A single wide door closes the front part of the transformer room's end. Seen from outside it hangs on the right and has no lock: two spring bolts inside, 100 mm from its free edge, hold it shut, so nobody can open it from the street.

From the hinge seam's middle, the outer face and the sill: the doorway measures 1,420 x 2,100 mm, with 4 mm seams at the sides. Hinges sit at heights 245, 1,350 and 1,850 mm, each with an M8 stud 22 mm in from the seam and 5 mm pegs 21 mm above and below. The frame's face is 31 mm in and bears a 9 mm sponge gasket, to be squeezed by a third.

Upright stiffeners, 20 mm deep, will be welded inside at 250, 710 and 1,170 mm. A stay holds the door at 95 degrees in a 20 m/s wind, 300 Pa; a separate angle takes its pull to the hinges.

Rain, sun, IP33. One per station, 300 a year.

The door is a large flat face that must stay flat, seal all round and show no way in. I fold it as a pan from one sheet of 2 mm DC01, laser-cut, 1,416 x 2,094 mm, which leaves the 4 mm side seams and 3 mm at sill and lintel.

The four flanges make the rim 25 mm deep. The frame is 31 mm in, so the rim squeezes the 9 mm gasket to 6 mm. The stiffeners, 20 mm deep on 2 mm of skin, stay inside the rim and never touch the gasket.

The folds leave a notch 5 mm square at each corner. Left open, the 4.2 mm between the flanges' ends would let rain and a 2.5 mm wire in past the gasket, which IP33 forbids. So a 5 mm square steel bar, 25 mm long, fills each corner; it is welded in all along its joints and ground flush with the bends before the door is painted.

The stiffeners stand 460 mm apart at most. Between them, the wind bends the skin with 0.0003 x 460² / 8 / 0.667 = 12 MPa, so a thicker sheet would only add weight to the hinges.

The only holes are those for the hinges: 9 mm for the studs and 5.3 mm for the pegs, which fix each hinge's place. The bolts are welded on inside, so nothing of them shows or can be undone from outside.

The model, in CadQuery:

```python
"""End leaf front."""

import cadquery as cq


def grid(us, vs):
    return [(u, v) for u in us for v in vs]


CLEAR = {4: 4.5, 5: 5.5, 6: 6.6, 8: 9, 10: 11, 12: 13.5, 16: 17.5}
BOTH = (-1, 1)
DOOR_H = 2100
END_FRONT_LEAF = 1420
SKIN_T = 2
SKIN_R = 3
SEAM, SILL_GAP = 4, 3
LEAF_DEPTH = 25
HINGE_ZS = (245, 1350, 1850)
HINGE_STUD_U = 22
HINGE_PEG = 5
HINGE_PEG_Z = 21


def block(x0, x1, y0, y1, z0, z1, axis, radius):
    """A block with its two low-y edges along the axis rounded."""
    return (
        cq.Workplane("XY")
        .box(x1 - x0, y1 - y0, z1 - z0, centered=False)
        .translate((x0, y0, z0))
        .edges(f"|{axis} and <Y")
        .fillet(radius)
    )


def tray(x0, x1, z0, z1, depth, radius):
    """A sheet on y = 0 with four flanges folded toward +y. A square bar, welded in and ground flush, fills each corner."""
    (x0, x1), bend = sorted((x0, x1)), SKIN_T + radius
    return (
        cq.Workplane("XY")
        .box(x1 - x0, depth, z1 - z0, centered=False)
        .translate((x0, 0, z0))
        .edges("<Y")
        .fillet(bend)
        .cut(block(x0 + SKIN_T, x1 - SKIN_T, SKIN_T, depth, z0 + bend, z1 - bend, "Z", radius))
        .cut(block(x0 + bend, x1 - bend, SKIN_T, depth, z0 + SKIN_T, z1 - SKIN_T, "X", radius))
    )


part = tray(-SEAM / 2, SEAM / 2 - END_FRONT_LEAF, SILL_GAP, DOOR_H - SILL_GAP, LEAF_DEPTH, SKIN_R)

result = (
    part.copyWorkplane(cq.Workplane("XZ"))
    .pushPoints(grid([-HINGE_STUD_U], HINGE_ZS))
    .hole(CLEAR[8])
    .copyWorkplane(cq.Workplane("XZ"))
    .pushPoints([(-HINGE_STUD_U, z + s * HINGE_PEG_Z) for z in HINGE_ZS for s in BOTH])
    .hole(HINGE_PEG + 0.3)
)
```
